This is the top of a pipette's head: it closes the housing and carries a circuit board, a display and a rubber keypad whose keys are pressed with 2.5 N. From the middle of the housing's rear edge, on its rim plane, the rim is 44 mm wide with a rounded rear and a nose of 67 mm radius ending at 79 mm; below the rim the housing's rear wall, 1.8 mm thick, runs down and rearward, 33.5° off the plane's normal; the board's top lies 1 mm up, with 1.7 mm tapping screws, their tips 4.5 mm up, at 16, 47.2 and 72.8 mm, respectively 12.6, 16 and 15.2 mm to each side, the last pair coming from the housing. The display (19 x 35 x 4.2 mm, visible 13 x 31) is centred at 61 mm, a beeper at 24.2 mm, six 5 x 8 mm keys at 24.2, 32 and 39.8 mm, 11.8 mm to each side, one of 6.5 x 12 at 15.4 mm and one of 15 x 7.5 at 35.9 mm; 2,000 a year, wiped with ethanol.

A shallow shell with this many openings and screw points suits moulding, and PC-ABS takes the knocks a head gets. It rises 6.3 mm above the rim plane with 2 mm walls, so the keypad is trapped between its ceiling at 4.3 mm and the board.

Six 3.6 mm pillars reach down to the board's top, with 1.45 mm pilots for tapping screws. The pilots stop 1 mm under the outer face, so no screw shows.

The display needs 4.2 mm above the board, so I sink a pocket 0.1 mm deeper and leave a 1 mm frame round its window. Key openings have 0.25 mm of clearance all round, and a 1.5 mm hole lets the beeper's sound out.

Only the nose pair of screws holds the console to the housing. At the rear, a 14 mm wide hook reaches 3 mm below the rim plane and leans under the housing's wall. It is an undercut and costs a slide in the mould.

CAD program (FreeCAD, mm):

```python
"""Console.

In places given as h, z, h runs from the housing's rear edge toward the nose (X) and z across (Y); q is the height above the rim plane (Z).
"""

from math import cos, radians, tan

import FreeCAD as App
import Part
from FreeCAD import Vector

WALL = 2
DRAFT = 1
FINE_DRAFT = 0.6
LEAN = 19.5
HEAD_RISE = 14
HEAD_HALF = 22
NOSE_H = 79
NOSE_R = 67
CONSOLE_Q = 6.3
KEY_H = 24.2
KEY_PITCH = 7.8
KEY_Z = 11.8
ENTER_H, ROCKER_H = 15.4, KEY_H + 1.5 * KEY_PITCH
KEYS = [(KEY_H + k * KEY_PITCH, z, 5, 8) for k in range(3) for z in (-KEY_Z, KEY_Z)] + [(ENTER_H, 0, 6.5, 12), (ROCKER_H, 0, 15, 7.5)]  # h, z, sizes
DISPLAY_H = 61
DISPLAY_WINDOW = (13, 31)
DISPLAY = (19, 35, 4.2)
BOARD_T = 1
BOARD_SCREWS, NOSE_SCREWS = [(ENTER_H + 0.6, 12.6), (47.2, 16)], (72.8, 15.2)  # h, +-z
SKEW = radians(LEAN + HEAD_RISE)  # between the handle and the console's normal


def peg(x, y, d, z0, z1, draft=0):
    """A round of diameter d at z0 that runs up to z1, and narrows on the way by the draft."""
    foot, length = Vector(x, y, z0), z1 - z0
    if draft:
        return Part.makeCone(d / 2, d / 2 - length * tan(radians(draft)), length, foot)
    return Part.makeCylinder(d / 2, length, foot)


def d_section(z, rear, reach, width, end):
    """A half ellipse from rear, reach long and +-width wide, with straight sides to end."""
    x = rear + reach
    curve = Part.BezierCurve()
    curve.setPoles([Vector(x, -width, z), Vector(x - 2 * reach, -width, z), Vector(x - 2 * reach, width, z), Vector(x, width, z)])
    for i, weight in enumerate([3, 1, 1, 3], 1):
        curve.setWeight(i, weight)
    sides = Part.makePolygon([Vector(x, width, z), Vector(end, width, z), Vector(end, -width, z), Vector(x, -width, z)])
    return Part.Wire([curve.toShape()] + sides.Edges)


def lofted(*sections):
    return Part.makeLoft(list(sections), True, True)


def console_section(q, inset):
    inset += q * tan(radians(DRAFT))
    return d_section(q, q * tan(SKEW) + inset / cos(SKEW), (HEAD_HALF - inset) / cos(SKEW), HEAD_HALF - inset, NOSE_H + 10)


def console_body(inset, q0, q1):
    nose = peg(NOSE_H - NOSE_R, 0, 2 * (NOSE_R - inset), -2, 10, DRAFT)
    # half a turn keeps the cone's seam off the nose
    nose = nose.rotated(Vector(NOSE_H - NOSE_R, 0, 0), Vector(0, 0, 1), 180)
    return lofted(console_section(q0, inset), console_section(q1, inset)).common(nose)


def key(h, z, long, wide, q0, q1, more=0.0):
    box = Part.makeBox(long + 2 * more, wide + 2 * more, q1 - q0, Vector(h - long / 2 - more, z - wide / 2 - more, q0))
    return box.makeFillet(min(long, wide) / 2 + more - 0.05, [e for e in box.Edges if e.BoundBox.ZLength > 1])


def head_screws():
    return [(h, side * z) for h, z in (*BOARD_SCREWS, NOSE_SCREWS) for side in (-1, 1)]


def console_hook():
    """Leans under the housing's back wall and holds the console's rear down."""
    back_of_it = console_body(1, 0.1, CONSOLE_Q - 1).fuse(lofted(console_section(-3, 2), console_section(1, 2))).removeSplitter()
    top = 7 - (CONSOLE_Q + 3) * tan(radians(FINE_DRAFT))
    outline = Part.makePolygon([
        Vector(-5, -7, -3),
        Vector(-5, 7, -3),
        Vector(-5, top, CONSOLE_Q),
        Vector(-5, -top, CONSOLE_Q),
        Vector(-5, -7, -3),
    ])
    bar = Part.Face(outline).extrude(Vector(19, 0, 0))
    return back_of_it.cut(lofted(console_section(-4, 3.2), console_section(CONSOLE_Q, 3.2))).common(bar)


def display_pocket():
    long, wide, thick = DISPLAY
    long, wide, thick = long + 0.25, wide + 0.25, thick + 0.1
    return Part.makeBox(long, wide, thick, Vector(DISPLAY_H - long / 2, -wide / 2, BOARD_T))


def window_section(z, more):
    x, y = DISPLAY_WINDOW[0] / 2 + more, DISPLAY_WINDOW[1] / 2 + more
    return Part.makePolygon([Vector(DISPLAY_H + i * x, j * y, z) for i, j in ((-1, -1), (1, -1), (1, 1), (-1, 1), (-1, -1))])


def console_cuts():
    z0, z1 = BOARD_T + DISPLAY[2], CONSOLE_Q + 1
    return [
        display_pocket(),
        *[key(*k, CONSOLE_Q - WALL - 0.1, CONSOLE_Q + 1, 0.25) for k in KEYS],
        peg(KEY_H, 0, 1.5, CONSOLE_Q - WALL - 0.1, CONSOLE_Q + 1),
        lofted(window_section(z0, 0), window_section(z1, (z1 - z0) * tan(radians(8)))),
    ]


console = console_body(0, 0.1, CONSOLE_Q)
console = console.makeFillet(1, [e for e in console.Edges if e.CenterOfMass.z > CONSOLE_Q - 0.01])
console = console.cut(console_body(WALL, -1, CONSOLE_Q - WALL))
console = console.fuse(console_hook()).removeSplitter()
console = console.fuse([peg(h, z, 3.6, BOARD_T, CONSOLE_Q - 1, -DRAFT) for h, z in head_screws()]).removeSplitter()
console = console.cut([peg(h, z, 1.45, 0, CONSOLE_Q - 1, FINE_DRAFT) for h, z in head_screws()])
console = console.cut(console_cuts())

result = console
Part.show(result)
```
